We need the stator sheet for a 24 V three-phase motor; stacked, the sheets make 24 mm. We build 10,000 motors a year.

The rotor inside has four poles, is 18 mm across and turns at 4,500 rpm, so the field alternates at 150 Hz. The stack is bonded into a housing bore of 38 mm. Six coils sit one to a tooth, each 38 turns of 0.5 mm wire over 0.2 mm paper. The wire goes in from the bore side.

Measured from the middle of one tooth, four M2.5 screws run the length of the stack at 60, 120, 240 and 300°, 17 mm from the axis. Two locating pegs of 2.6 mm enter its ends at 0 and 180° on the same radius.

At 150 Hz a sheet of 0.5 mm keeps eddy losses modest, so I use M400-50A, and 48 sheets make the 24 mm. A progressive die suits 480,000 a year. The strip carries bonding varnish, so the stack needs no rivets.

The bore is 19 mm, for an air gap of 0.5 mm, and the outside 37.96 mm, for glue. Teeth are 4.6 mm wide. Their flux splits both ways, so the yoke needs about half that; it has about 2.1 mm at its narrowest, beside the notches. Half a slot offers about 20 mm², against 38 × 0.25 = 9.5 mm² of square-packed wire, which leaves room for paper and winding. Slot mouths are 2 mm wide.

Screws and pegs pass in 2.8 mm notches open to the rim. These lie behind the middle of each tooth, where the flux has already parted. All six are alike.

The part in build123d (millimetres):

```python
"""Lamination."""

import math
from build123d import *

BOND = 0.04
BOLT_R = 17
BOLT_HOLE = 2.8
STATOR_D = 38
STATOR_BORE = 19
LAMINATION_T = 0.5
SLOTS, TOOTH_W, SHOE_X, YOKE_X, SLOT_MOUTH, SLOT_R = 6, 4.6, 10.6, 14.6, 2, 0.4


def polar(radius, angle):
    return radius * math.cos(math.radians(angle)), radius * math.sin(math.radians(angle))


def slot_corners():
    """One slot between the teeth at 0 and 60 degrees, with its mouth running into the bore."""
    middle = 180 / SLOTS
    along, across = Vector(*polar(1, middle)), Vector(*polar(SLOT_MOUTH / 2, middle - 90))
    lip = across + along * ((SHOE_X - across.X) / along.X)
    half = [across + along * (STATOR_BORE / 2 - 1.5), lip, Vector(SHOE_X, TOOTH_W / 2), Vector(YOKE_X, TOOTH_W / 2)]
    apex = along * (YOKE_X / along.X)
    return [(p.X, p.Y) for p in (*half, apex, *[along * 2 * p.dot(along) - p for p in half[::-1]])]


def slot_outline():
    with BuildSketch() as slot:
        Polygon(*slot_corners(), align=None)
        fillet(slot.vertices(), SLOT_R)
    return slot.sketch


def stator_outline(outside, bore, notches):
    with BuildSketch() as outline:
        Circle(outside / 2)
        Circle(bore / 2, mode=Mode.SUBTRACT)
        with PolarLocations(0, SLOTS):
            add(slot_outline(), mode=Mode.SUBTRACT)
        for angle in notches:
            SlotCenterPoint(polar(BOLT_R + BOLT_HOLE, angle), polar(BOLT_R, angle), BOLT_HOLE, mode=Mode.SUBTRACT)
    return outline.sketch


TEETH_ANGLES = [360 / SLOTS * k for k in range(SLOTS)]

with BuildPart() as lamination:
    extrude(stator_outline(STATOR_D - BOND, STATOR_BORE, TEETH_ANGLES), amount=LAMINATION_T)

result = lamination.part
```
